A small indoor robot's tracks run on free wheels, 38 mm across, between two rows of guide horns 11 mm apart. The wheel turns on one 626 bearing (6 x 19 x 6 mm, outer ring 16.6 mm inside), which enters from the outside until its inner face lies 6 mm from the wheel's back. A fixed sleeve comes from behind: 11 mm across up to 0.4 mm short of the wheel's back, then a 9 mm nose that reaches the bearing's inner ring. The wheel must not be able to slip off the bearing and away over the sleeve. It carries 40 N at about 205 rpm, and the yearly need is 30,000.

30,000 a year pays for a mould, and ABS shrinks little and evenly. A moulded bore varies too much for a bearing's press fit, though, so the seat is moulded undersize and bored to 18.92 mm, which grips the 19 mm ring by 0.08 mm.

The wheel is 10 mm wide, which leaves 0.5 mm to each row of horns. The seat is 4 mm deep, so the bearing stands 2 mm proud. It rests on a ledge that starts at 17 mm diameter and touches only the outer ring.

Behind the bearing a floor closes the hub down to a 9.8 mm hole. The 9 mm nose passes it, but the 11 mm shoulder doesn't, so the wheel can't work off inward. The back is cored out between hub and rim to keep the web and rim near 2.6 mm, which avoids sink marks, and the walls have 0.6 degrees of draft.

The part in build123d (millimetres):

```python
"""Wheel. z = 0 is the back. The seat of the 626 bearing is bored after moulding."""

from math import radians, tan
from build123d import *

WHEEL_R, WHEEL_W, WHEEL_WALL = 19, 10, 2.6
BEARING_D = 19
OUTER_RING_BORE = 16.6
SEAT_DEPTH, SEAT_GRIP, SEAT_LEAD = 4, 0.08, 0.4
NOSE_D = 9
WHEEL_PLAY = 0.4
DRAFT = 0.6


def turned(profile):
    """A solid of revolution about z, from (radius, z) corners."""
    with BuildPart() as solid:
        with BuildSketch(Plane.XZ):
            with BuildLine():
                Polyline(profile, close=True)
            make_face()
        revolve(axis=Axis.Z)
    return solid.part


bored = True

lean, seat_r, seat_z = tan(radians(DRAFT)), (BEARING_D - SEAT_GRIP) / 2, WHEEL_W - SEAT_DEPTH
hole_r, relief_r = NOSE_D / 2 + WHEEL_PLAY, OUTER_RING_BORE / 2 + 0.2
hub_r, rim_r, web_z = seat_r + WHEEL_WALL - 0.4, WHEEL_R - WHEEL_WALL, WHEEL_W - WHEEL_WALL
seat = [(seat_r + SEAT_LEAD, WHEEL_W), (seat_r, WHEEL_W - SEAT_LEAD), (seat_r, seat_z)] if bored else [(seat_r - 0.2, WHEEL_W), (seat_r - 0.3, seat_z)]
with BuildPart() as wheel:
    add(turned([
        (hole_r, 0), (hub_r - web_z * lean, 0), (hub_r, web_z),  # the back is cored out to an even wall
        (rim_r, web_z), (rim_r + web_z * lean, 0), (WHEEL_R, 0), (WHEEL_R - WHEEL_W * lean, WHEEL_W),
        *seat, (relief_r, seat_z), (relief_r - 0.1, WHEEL_WALL), (hole_r + 0.05, WHEEL_WALL)]))
    circles = wheel.edges().filter_by(GeomType.CIRCLE)
    fillet([e for e in circles if abs(e.center().Z - web_z) < 0.01 or abs(e.radius - relief_r + 0.1) < 0.01], 1)
    fillet([e for e in wheel.edges().filter_by(GeomType.CIRCLE) if e.radius > rim_r + 1 and e.center().Z > web_z], 0.5)

result = wheel.part
```
